An AC magnet loses its pull a hundred times a second, and a contactor would chatter. A closed conductor round part of each outer pole must delay some of the flux, so that pull remains at each current zero.

- Part of the pole to enclose: 3.6 x 11 mm.
- On its inner side is a slot 1.4 mm wide and 2.1 mm deep, measured from the pole face.
- On its outer side is a notch 0.3 mm deep, from 0.9 to 2.1 mm below the pole face, across the full 11 mm.
- The armature strikes the pole face, so nothing may stand above it.
- It must stay put and silent under these blows and the 100 Hz pull.
- Free room beyond the outer side: 2 mm.
- The winding nearby reaches 105 °C.
- Two magnet poles per contactor: 2,000,000 a year.

The delay comes from current induced in the loop, so its resistance must be low. I use copper and stamp the ring in one piece, without a joint. With a mean length of 35 mm and a section of 1.44 mm², it has 0.0172 x 0.035 / 1.44 = 0.42 milliohm when cold. Brass would have over three times that, and less current to hold the flux back.

The bars are 1.2 mm square. That leaves 0.1 mm on each side in the 1.4 mm slot. At the bottom of the slot, the ring lies 0.9 mm below the pole face, clear of the armature.

The hole is 3.8 x 11.4 mm, so the ring drops over the pole with 0.2 mm of play at each end of the stack. That play would let it buzz. After fitting, the middle 6 mm of the outer bar is driven 0.4 mm inward, into the notch. The bar keeps its full width there, except at the two steps, where 0.8 mm is left for the current.

The model, in build123d:

```python
"""Shading ring."""

from build123d import *

PLAY = 0.2
STACK = 11
RING_T = 1.2
RING_WEB = 1.2
SHADED = 3.6
RING_STAKE = 0.4
RING_STAKE_L = 6
RING_HOLE = (SHADED + PLAY, STACK + 2 * PLAY)
staked = True

with BuildPart() as ring:
    with BuildSketch():
        RectangleRounded(*(size + 2 * RING_WEB for size in RING_HOLE), RING_WEB)
        Rectangle(*RING_HOLE, mode=Mode.SUBTRACT)
        # The outer bar is driven into the core's notch
        if staked:
            with Locations(((RING_HOLE[0] - RING_STAKE) / 2, 0)):
                Rectangle(RING_STAKE, RING_STAKE_L)
                with Locations((RING_WEB, 0)):
                    Rectangle(RING_STAKE, RING_STAKE_L, mode=Mode.SUBTRACT)
    extrude(amount=RING_T)

result = ring.part
```
